- Lies over the arc chute of one breaker pole. Gas from an arc of up to 80 kA rises through it; it must break up the straight way out, so that flame and metal droplets don't leave with the gas.
- Datum: centre of the chute's mouth; x across the pole, y front to rear, z = 0 at the top of the chute's side cheeks.
- Support: two cheeks, 2 mm thick, inner faces at x ±46, 87.6 mm long.
- Opening in the casing: 100 × 88 mm.
- Lid above: underside at z 19, with five slots 76 × 6 mm, long in x, at y 0, ±14 and ±28. Two rails on the lid, 4 mm wide at x ±46 and 80 mm long, reach down to hold the part.
- Steel splitter plates end at z −13. The part must not bridge them electrically.
- 12,000 a year, four per breaker.

Gas should get out easily, but not straight up. The baffle has six slots of 80 × 6 mm at the lid's own 14 mm pitch, shifted by half a pitch. Each lid slot then stands over an 8 mm web, which laps it by 1 mm on both sides. The gas has to turn sideways in the 16 mm space between the two and turn again to leave, and droplets flying straight up strike the webs or the lid.

The slots add up to 6 × 80 × 6 = 2,880 mm², against 2,280 mm² in the lid, so the baffle isn't the narrowest point.

GPO-3, a glass-mat polyester laminate, insulates and resists tracking under an arc. The part is flat, so it is cut from 3 mm sheet without a mould.

At 99.6 × 87.6 mm it drops into the casing's opening and rests on both cheeks. The slots end 6 mm inside the cheeks, which leaves a solid edge for the lid's rails to press on. It needs no screws.

The model, in build123d:

```python
"""Chute baffle, drawn at the breaker's y and z, with x from the middle of its pole: the brief's datum, the centre of the chute's mouth, lies at (0, 150, 345), and y runs from rear to front."""

from contextlib import contextmanager
from build123d import *

def row(count, pitch, middle=0):
    return [middle + pitch * (k - (count - 1) / 2) for k in range(count)]


def about(centre, wide, high):
    return centre[0] - wide / 2, centre[0] + wide / 2, centre[1] - high / 2, centre[1] + high / 2


PLAY = 0.2
SPLIT = 150
SPLITTER_HALF = 46
CHUTE_Y = (106, 194)
CHUTE_Z = (248, 345)
CHEEK_T = 2
BAFFLE_T = 3
ADD = Mode.ADD
CUT = Mode.SUBTRACT
PLANES = {"x": Plane.YZ, "y": Plane.XZ, "z": Plane.XY}


def panel(*boxes, r=0, mode=ADD):
    for u0, u1, v0, v1 in boxes:
        with Locations(((u0 + u1) / 2, (v0 + v1) / 2)):
            if r:
                RectangleRounded(abs(u1 - u0), abs(v1 - v0), r, mode=mode)
            else:
                Rectangle(abs(u1 - u0), abs(v1 - v0), mode=mode)


@contextmanager
def extruded(axis, start, end, draft=0, mode=ADD, nose=0):
    """Extrudes the sketch drawn inside it along an axis; with draft it narrows toward the end, whose edges the nose radius rounds."""
    with BuildSketch() as profile:
        yield
    normal = -1 if axis == "y" else 1
    solids = extrude(profile.sketch, abs(end - start), dir=(0, 0, 1), taper=draft, mode=Mode.PRIVATE).solids()
    if nose:
        solids = [solid.fillet(nose, solid.edges().group_by(Axis.Z)[-1]) for solid in solids]
    form = Compound(solids)
    add(PLANES[axis].offset(normal * start) * (form if normal * (end - start) > 0 else form.mirror(Plane.XY)), mode=mode)


half = SPLITTER_HALF + CHEEK_T + 1.8
with BuildPart() as baffle:
    with extruded("z", CHUTE_Z[1], CHUTE_Z[1] + BAFFLE_T):
        panel((-half, half, CHUTE_Y[0] + PLAY, CHUTE_Y[1] - PLAY), r=2)
        panel(*[about((0, y), 80, 6) for y in row(6, 14, SPLIT)], r=2, mode=CUT)

result = baffle.part
```
